Inside a field robot, an electronics shelf stands on four of these above the deck that carries the power parts.

Requirements:
- The deck is 2 mm sheet and the shelf 3 mm acrylic; the shelf's underside is 90 mm above the deck's top.
- Each has one 5.5 mm hole on the support's axis, for an M5 screw from outside.
- On two of the four, an upright splash wall bears against the front. It is held by M5 screws 16 and 74 mm above the deck.
- An open cover hangs from the shelf by two straps and pulls with about 30 N, shared by the four.
- The four should be interchangeable.
- The space is damp but sheltered.
- Eight are needed a year.

The support needs a thread in each end and, on two of the four, threads in one side. A 20 × 20 mm slot profile in 6063-T6 offers both. Its core bore is 4.2 mm, the tapping size for M5, so both ends are tapped 14 mm deep without drilling. The side slots take nuts for the splash wall at 16 and 74 mm, and all four posts stay alike.

Each is sawn to 90 mm. The flat sides give the wall a face to bear on, which a round spacer would not.

The straps' pull bends a post little: 30 / 4 × 90 = 0.7 N m on a section modulus of about 740 mm³ is 1 MPa.

The part in CadQuery (millimetres):

```python
"""Post."""

import cadquery as cq

RAIL_CORE = 4.2
POST_L = 90
POST_THREAD = 14


def profile_outline():
    """20 x 20 profile with four 6 mm slots."""
    half = [(10, -9), (10, -3.1), (8.2, -3.1), (8.2, -5.5), (6.6, -5.5), (3.9, -2.8)]
    side = [(9.7, -9.7)] + half + [(x, -y) for x, y in half[::-1]]
    return side + [(-y, x) for x, y in side] + [(-x, -y) for x, y in side] + [(y, -x) for x, y in side]


post = (
    cq.Workplane("XY")
    .circle(RAIL_CORE / 2)
    .polyline(profile_outline())
    .close()
    .extrude(POST_L)
    .faces(">Z")
    .workplane(origin=(0, 0, POST_L))
    .hole(5, POST_THREAD)
    .faces("<Z")
    .workplane(origin=(0, 0, 0))
    .hole(5, POST_THREAD)
)

result = post
```
